An inductive sensor tells a scissor lift's controller when the lowest arm has left its rest, and it needs a holder on the steel chassis deck. Measured from that deck, the sensor's axis lies level at 115 mm and points square at the arm's flat side. The gap to the arm is 3 mm and the sensor's range 4 mm, so the gap must be adjustable and must then stay put. The sensor is 50 mm long, threaded M12 x 1, with one lock nut. Its cable may tug with 10 N along the axis. From 37 mm behind the sensor's face, a second arm comes down to 157 mm above the deck. The machine works indoors and shakes as it drives; 3,000 holders are needed a year.

The gap matters more than strength here: 1 mm too much and the sensor is blind. A flat plate of 6 mm mild steel, laser-cut, stands on the deck across the sensor's axis and is welded along its 40 mm foot.

The hole is tapped M12 x 1, so one turn of the sensor moves its face 1 mm, and the single nut locks it from behind. Six threads engage.

A 10 N tug at 115 mm bends the plate by F·L³/3EI = 0.03 mm, which the gap doesn't notice. The plate ends 16 mm above the axis, at 131 mm, which is 26 mm below the second arm's lowest level. The two top corners are rounded to 10 mm. It is painted with the chassis.

CAD program (CadQuery, mm):

```python
"""Sensor bracket."""

import cadquery as cq

SKIN = 6
PIVOT_Z = 605
PIN = 40
LOWER_BLOCK = (PIN, 32, 85)
BED_Z = PIVOT_Z - LOWER_BLOCK[2]
DOWN_SENSOR_AT = (-480, 635)


def make_bracket(down, up):
    """About its M12 x 1 hole, with y up: the deck lies at y = -down, and the sensor faces +z."""
    return (
        cq.Workplane("XY", origin=(0, -down, -SKIN))
        .box(40, down + up, SKIN, centered=(True, False, False))
        .edges("|Z and >Y")
        .fillet(10)
        .faces(">Z")
        .workplane(origin=(0, 0, 0))
        .hole(12)
    )


SENSOR_BRACKET = (DOWN_SENSOR_AT[1] - BED_Z, 16)

result = make_bracket(*SENSOR_BRACKET)
```
